This is the main frame of an N scale model locomotive that needs 40 g or more in all. x runs rearward from the third axle, z up from the flange bottoms.

- Five 1.5 mm axles at x = 0, ±9.75 and ±19.5, z = 4.5, dropped in from below. Hub faces are 3.3 mm either side of centre. Side play: 0.3 mm each way on axles 1, 3 and 5, 0.1 mm on the others. Axles 2, 3 and 4 carry gears 5.4 mm across, from y = -0.4 to 1.8.
- Gears on 1.2 mm pins at (±4.88, 8.25) and (9.42, 11.93), hubs from y = -0.82 to 2 on the first two and -0.65 to 2.02 on the last, 0.2 mm end play.
- Motor 12 x 10 x 15 mm, face centre at (17.36, 15.66), shaft rising 18° forward; 4 mm nose, two M1.6 screws 4.5 mm from the shaft.
- Couplers with 1 mm T-tails at x = -31.6 and 33.8, z = 4.2: 20° lift, 12° swing, 0.5 N pull. From each T a tail rises 2.3 mm, and a spring 1.8 mm across and 2 mm long presses it outward.
- A plate closes the underside at z = 3.7, with M1.6 screws at x = -16 and 23.3.
- On top, seats at z = 8 ahead of x = -13.6, at z = 9.5 from there to x = 6.8, and at z = 8 again behind x = 31.2. The valve gear bracket lies on the first two, with 1.2 mm holes for pegs at x = -20, y = 0 and x = -11, y = -1.9. The rear beam's moulding lies on the last two. Cylinder block and front beam lie on the first; the front beam's 1.28 mm peg, 1.2 mm long, is pressed in at x = -30.9.
- M1.6 ballast screw from above at x = -23.15, down to z = 4.8. 1.7 mm body screw from below, right through, at x = -26.8.
- Buffer beams 0.9 mm thick, outer faces at x = -33.9 and 36.1. Two tongues on the rear one slide under ledges on the frame: tops at z = 6.9, from y = 2.35 outward on each side, in to x = 34.1.
- 10,000 a year.

The frame is the best place for weight, so it is zinc, more than twice as dense as aluminium. At 10,000 a year it is die cast, then drilled, tapped and painted.

It is 6 mm wide, which leaves the hubs 0.3 mm each way. Pads 0.2 mm thick beside the second and fourth axles cut that to 0.1 mm. Axle slots 1.6 mm wide, the gear slot and the coupler pockets all open downward with the die, so wheels and couplers go in from below and one plate shuts them in.

The gear slot has 1° of draft, and its width is set so that the hubs still have 0.2 mm at their tops. The pins' holes are drilled straight across.

A sloping bed carries the motor can, and a 0.9 mm plate takes its two screws. The plate's 4.04 mm cradle is open at the top, so the motor drops in, and it sets the worm's mesh. Each coupler's T pulls against the edges of its pocket's mouth, in solid metal.

The part in CadQuery (millimetres):

```python
"""Chassis."""

from math import cos, radians, sin, sqrt, tan
import cadquery as cq

SIDES = (-1, 1)  # left and right (+y), or front and rear (+x)
DRAFT = 1
GAP = 0.05  # between pieces that lie side by side
AXLE_PITCH = 9.75
AXLES = [i * AXLE_PITCH for i in range(-2, 3)]
FLANGE_R = 4.5
AXLE_Z = FLANGE_R
GUIDED, GUIDE_PAD = AXLES[1::2], 0.2  # pads on the chassis leave the second and fourth axles 0.1
AXLE_D = 1.5
MODULE = 0.3
AXLE_TEETH, IDLER_TEETH, PINION_TEETH, WHEEL_TEETH = 16, 25, 14, 28
GEAR_SLOT = (-1, 2.22)
GEAR_PIN_D = 1.2
PINION_ANGLE, TILT = 39, 18
WORM_D = 3.6
WORM_OUT = 6.4
MOTOR_D = 12
MOTOR_H = 10
MOTOR_L = 15
NOSE_D = 4
MOTOR_HOLES = 4.5
LUG_T = 0.9
LUG_HOLE = 1.8
CRADLE_D = NOSE_D + 0.04
MIDDLE, END = 1.1, 35  # midway between the buffer beams, and from there to their faces
FRONT, REAR = MIDDLE - END, MIDDLE + END
FRAME_Y, FRAME_Z, NOSE_Z, DECK_Z, TOWER_Z, STEP_X, TOWER_X = 3, 3.7, 8, 9.5, 13.6, -13.6, 6.8
KEEPER_SCREWS, BODY_SCREW_X = (-16, 23.3), -26.8
BALLAST_SCREW_X = -23.15
TAPPED = (*KEEPER_SCREWS, BALLAST_SCREW_X)
PEG_D, PEG_HOLE = 1.1, 1.2
BEAM_PEG_X = -30.9
BRACKET_PEGS = [(-20, 0, NOSE_Z), (-11, -1.9, DECK_Z)]
LEDGE_Y = 2.2
LEDGE_Z = 7.05
PIVOT_OUT, TRUNNION_D, TRUNNION_Y, SHANK_Y, LIFT, SWING = 32.7, 1, 1.7, 0.6, 20, 12
PIVOT_Z = FRAME_Z + TRUNNION_D / 2
TRUNNION_PLAY = 0.12  # the T's play between the plate below and the roof of its slot
TAIL_X, TAIL_H = 0.3, 2.3  # face and height of the tail
SPRING_L = 2
BEAM_T = 0.9
FRAME_END = END - BEAM_T - GAP


def polar(start, length, angle):
    return start[0] + length * cos(radians(angle)), start[1] + length * sin(radians(angle))


IDLER_Z = AXLE_Z + sqrt((MODULE * (AXLE_TEETH + IDLER_TEETH) / 2) ** 2 - (AXLE_PITCH / 2) ** 2)
IDLERS = [(side * AXLE_PITCH / 2, IDLER_Z) for side in SIDES]
WORM_GEAR = polar(IDLERS[1], MODULE * (IDLER_TEETH + PINION_TEETH) / 2, PINION_ANGLE)
MOTOR_FACE = polar(polar(WORM_GEAR, (MODULE * WHEEL_TEETH + WORM_D) / 2, 90 - TILT), WORM_OUT, -TILT)


def by_motor(back, up):
    """x and z of a point so far behind the motor's face and above its shaft."""
    return polar(polar(MOTOR_FACE, back, -TILT), up, 90 - TILT)


def span(size):
    return sorted(size) if isinstance(size, (tuple, list)) else (-size, size)


def block(x, y, z, draft=0):
    """A block between two values on each axis (one value: so far each way), narrowing upward by its draft."""
    (x0, x1), (y0, y1), (z0, z1) = span(x), span(y), span(z)
    return (
        cq.Workplane("XY", origin=((x0 + x1) / 2, (y0 + y1) / 2, z0))
        .rect(x1 - x0, y1 - y0)
        .extrude(z1 - z0, taper=draft)
    )


def peg(at, d, length):
    """An upright peg with a lead-in."""
    return (
        cq.Workplane("XZ", origin=at)
        .polyline([(0, 0), (d / 2, 0), (d / 2, length - 0.15), (d / 2 - 0.1, length), (0, length)])
        .close()
        .revolve(360, (0, 0, 0), (0, 1, 0))
    )


def coupler_pocket():
    """Origin: the middle of the coupler's T; +x points out of the frame. The spring seats the T on the two edges of the mouth, which carry the pull, and the tail's top on the wall over them: so the head stands level."""
    r, mouth, edge_y = TRUNNION_D / 2, FRAME_END - PIVOT_OUT, SHANK_Y + 0.2
    swept = lambda half, reach: half / cos(radians(SWING)) + reach * tan(radians(SWING)) + 0.02
    edge_x, tip_x, mouth_y = swept(r, edge_y), swept(r, TRUNNION_Y), swept(SHANK_Y, mouth + 0.2)
    wall = TAIL_X + edge_x - r + (TAIL_H + r) * tan(radians(DRAFT))
    pocket = block((-r - SPRING_L - GAP, wall), 1.25, (-r, TAIL_H + 0.2), DRAFT)
    pocket = pocket.union(
        cq.Workplane("XY", origin=(0, 0, -r))
        .polyline(both_edges([(-tip_x, LEDGE_Y + 0.1), (tip_x, LEDGE_Y + 0.1), (tip_x, TRUNNION_Y), (edge_x, edge_y)]))
        .close()
        .extrude(TRUNNION_D + TRUNNION_PLAY)
    )
    # the mouth's roof stops the lift, and its sides the swing
    pocket = pocket.union(
        cq.Workplane("XY", origin=(0, 0, -r))
        .polyline(both_edges([(0, edge_y), (edge_x, edge_y), (mouth + 0.2, mouth_y)]))
        .close()
        .extrude(r + r / cos(radians(LIFT)) + mouth * tan(radians(LIFT)))
    )
    for side in SIDES:
        pocket = pocket.union(
            block((-tip_x, mouth + 0.2), (side * LEDGE_Y, side * (FRAME_Y + 0.2)), (-r, LEDGE_Z - PIVOT_Z))
        )
    return pocket


def chassis_hollows():
    """All that opens downward: gear slot, axle slots and coupler pockets."""
    hollows = block((AXLES[1] - 3.1, WORM_GEAR[0] + 5.2), GEAR_SLOT, (FRAME_Z, TOWER_Z), DRAFT)
    for x in (AXLES[0], AXLES[-1]):  # the knurl of an axle without a gear runs free here
        hollows = hollows.union(block((x - 1.1, x + 1.1), GEAR_SLOT, (FRAME_Z, AXLE_Z + 1.2), DRAFT))
    hollows = hollows.union(
        cq.Workplane("XZ")
        .pushPoints([(x, AXLE_Z - 1) for x in AXLES])
        .slot2D(2 + AXLE_D + 0.1, AXLE_D + 0.1, 90)
        .extrude(FRAME_Y + 2 * GUIDE_PAD, both=True)
    )
    for end in SIDES:
        hollows = hollows.union(
            coupler_pocket()
            .rotate((0, 0, 0), (0, 0, 1), 90 - 90 * end)
            .translate((MIDDLE + end * PIVOT_OUT, 0, PIVOT_Z))
        )
    return hollows


def motor_plane():
    """On the motor's face: z along the shaft toward the worm, x toward the worm wheel."""
    return cq.Plane(
        origin=(MOTOR_FACE[0], 0, MOTOR_FACE[1]),
        xDir=(-sin(radians(TILT)), 0, -cos(radians(TILT))),
        normal=(-cos(radians(TILT)), 0, sin(radians(TILT))),
    )


def both_edges(half):
    return half + [(x, -y) for x, y in half[::-1]]


lug, bed = 1.6, -MOTOR_H / 2
chassis = block((MIDDLE - FRAME_END, MIDDLE + FRAME_END), FRAME_Y, (FRAME_Z, TOWER_Z), DRAFT)
tail = polar(by_motor(MOTOR_L + 0.2, bed), 3, 90 - TILT)
chassis = chassis.cut(
    cq.Workplane("XZ")
    .polyline([
        (FRONT, NOSE_Z), (STEP_X, NOSE_Z), (STEP_X + 0.05, DECK_Z), (TOWER_X, DECK_Z),
        (TOWER_X + 0.2, TOWER_Z + 1), by_motor(-0.5, -1), by_motor(-0.5, bed),
        by_motor(MOTOR_L + 0.2, bed), (tail[0], NOSE_Z), (REAR, NOSE_Z), (REAR, 20), (FRONT, 20),
    ])
    .close()
    .extrude(4, both=True)
)
for x in GUIDED:
    chassis = chassis.union(block((x - 1.6, x + 1.6), FRAME_Y + GUIDE_PAD, (FRAME_Z, AXLE_Z + 1.5), DRAFT))

# plate for the motor's face, with a cradle for its nose
plate = (
    cq.Workplane(motor_plane())
    .moveTo(0, -CRADLE_D / 2)
    .threePointArc((CRADLE_D / 2, 0), (0, CRADLE_D / 2))
    .lineTo(-lug, CRADLE_D / 2 + 0.1)
    .lineTo(-lug, MOTOR_D / 2)
    .lineTo(lug, MOTOR_D / 2)
    .lineTo(0.3 - bed, 2.7)
    .lineTo(0.3 - bed, -2.7)
    .lineTo(lug, -MOTOR_D / 2)
    .lineTo(-lug, -MOTOR_D / 2)
    .lineTo(-lug, -CRADLE_D / 2 - 0.1)
    .close()
    .extrude(LUG_T)
)
chassis = chassis.union(plate).cut(chassis_hollows())
for at in BRACKET_PEGS:
    chassis = chassis.union(peg(at, PEG_D, 0.8))

chassis = chassis.cut(
    cq.Workplane("XZ").pushPoints(IDLERS + [WORM_GEAR]).circle(GEAR_PIN_D / 2).extrude(4, both=True)
)
for x, d in (*[(x, 1.6) for x in TAPPED], (BODY_SCREW_X, 1.9), (BEAM_PEG_X, PEG_HOLE)):
    chassis = chassis.cut(cq.Workplane("XY", origin=(x, 0, FRAME_Z)).circle(d / 2).extrude(DECK_Z - FRAME_Z))
chassis = chassis.cut(
    cq.Workplane(motor_plane())
    .pushPoints([(0, side * MOTOR_HOLES) for side in SIDES])
    .circle(LUG_HOLE / 2)
    .extrude(LUG_T)
)

result = chassis
```
